I need the toothed sheet for a 400 W servo motor's stator: 3.8 N m peak, 3000 rpm. The stack is 47.5 mm long, and its edges are the outside of the motor.

Everything is centred on the shaft. The rotor is 30 mm across with ten poles and puts about 0.9 T into the gap. Each tooth gets a coil of 40 turns of 0.53 mm wire, laid by a needle 1.4 mm wide, over slot liners of 0.175 mm film. The front flange is 60 mm square. M5 screws with 8.5 mm heads, on a 70 mm circle on the diagonals, must pass along the outside. Four M3 screws run through the stack on a 30 mm radius, the first 30° from a flat's centre line. The end insulators have four 1.8 mm pegs on a 25.8 mm radius, on the flats' centre lines. 475,000 a year.

Ten poles turn the field at 250 Hz at 3000 rpm, so I use 0.5 mm coated electrical steel, M400-50A, stamped in a progressive die: pilots, slots, bore, blank.

Twelve teeth suit one coil each. The 31 mm bore leaves a 0.5 mm gap. Each tooth gathers about 8 mm of bore into 4 mm of width, which doubles 0.9 T to about 1.8 T; a narrower tooth would saturate. The slot mouths are 2.2 mm wide, so the needle passes with the liner's film in place.

The outline is 58.5 mm square, with the corners relieved to clear the M5 heads. Holes of 3.4 mm pass the M3 screws, and 2 mm holes take the insulators' pegs and serve as pilots in the die. Two shallow grooves on each side, 0.2 mm deep, take the laser seams that join the stack, so the seams don't stand out from the motor's sides.

The model, in CadQuery:

```python
"""Lamination."""

import math
import cadquery as cq

CLEAR = {2: 2.4, 2.5: 2.9, 3: 3.4, 4: 4.5}  # clearance holes
MOTOR, FLAT, RELIEF, RELIEF_R, EDGE_R = 58.5, 17.5, 20.6, 5, 1.2
TIE_R = 30
TIE_ANGLE = 30
LAMINATION = 0.5
SLOTS, STATOR_BORE, TOOTH_W, TOOTH_ROOT, TOOTH_NECK, TOOTH_TIP, SLOT_MOUTH = 12, 31, 4, 23.8, 16.8, 16.3, 2.2
STACK_LINE, STACK_LINE_D, STACK_LINE_DEEP = 8, 0.8, 0.2  # the two fine lines along each side take the weld seams
PEG_R = 25.8
PEG_D = 2


def polar(radius, degrees):
    return radius * math.cos(math.radians(degrees)), radius * math.sin(math.radians(degrees))


def quartered(points):
    """An outline from the corners of its first quadrant."""
    turn = lambda x, y, k: [(x, y), (-y, x), (-x, -y), (y, -x)][k]
    return [turn(x, y, k) for k in range(4) for x, y in points]


TIES = [polar(TIE_R, TIE_ANGLE + 90 * k) for k in range(4)]
PEGS = [polar(PEG_R, 90 * k) for k in range(4)]
MOTOR_CORNERS = quartered([(MOTOR / 2, FLAT), (RELIEF, RELIEF), (FLAT, MOTOR / 2)])


def in_slot(radius, across):
    """A point given on the tooth that lies along X, seen from the middle of the slot beside it."""
    c, s = polar(1, 180 / SLOTS)
    return radius * c + across * s, across * c - radius * s


def slot_corners():
    """The winding room of a slot that lies along X, from one tooth's neck round to the next."""
    flank = [in_slot(TOOTH_NECK, TOOTH_W / 2), in_slot(TOOTH_ROOT, TOOTH_W / 2)]
    return [*flank, (TOOTH_ROOT / math.cos(math.pi / SLOTS), 0), *[(x, -y) for x, y in reversed(flank)]]


SLOT_PUNCH = [
    (STATOR_BORE / 2 - 1, -SLOT_MOUTH / 2),
    (TOOTH_TIP, -SLOT_MOUTH / 2),
    *slot_corners(),
    (TOOTH_TIP, SLOT_MOUTH / 2),
    (STATOR_BORE / 2 - 1, SLOT_MOUTH / 2),
]
STACK_LINES = quartered([((MOTOR + STACK_LINE_D) / 2 - STACK_LINE_DEEP, y) for y in (-STACK_LINE, STACK_LINE)])


def reach(edge):
    """How far an upright edge lies from the middle, along X or Y."""
    return max(abs(edge.Center().x), abs(edge.Center().y))


lamination = (
    cq.Workplane("XY")
    .polyline(MOTOR_CORNERS)
    .close()
    .extrude(LAMINATION)
    .edges("|Z")
    .filter(lambda e: reach(e) > RELIEF + 0.1)
    .fillet(EDGE_R)
    .edges("|Z")
    .filter(lambda e: reach(e) < RELIEF + 0.1)
    .fillet(RELIEF_R)
    .pushPoints(STACK_LINES)
    .circle(STACK_LINE_D / 2)
    .cutBlind(LAMINATION)
    .pushPoints(TIES)
    .circle(CLEAR[3] / 2)
    .cutBlind(LAMINATION)
    .pushPoints(PEGS)
    .circle(PEG_D / 2)
    .cutBlind(LAMINATION)
    .moveTo(0, 0)
    .circle(STATOR_BORE / 2)
    .cutBlind(LAMINATION)
)

slot = (
    cq.Workplane("XY")
    .polyline(SLOT_PUNCH)
    .close()
    .extrude(LAMINATION)
    .edges("|Z")
    .filter(lambda e: e.Center().x > TOOTH_TIP + 0.1)
    .fillet(0.25)
)
for k in range(SLOTS):
    lamination = lamination.cut(slot.rotate((0, 0, 0), (0, 0, 1), (k + 0.5) * 360 / SLOTS))

result = lamination
```
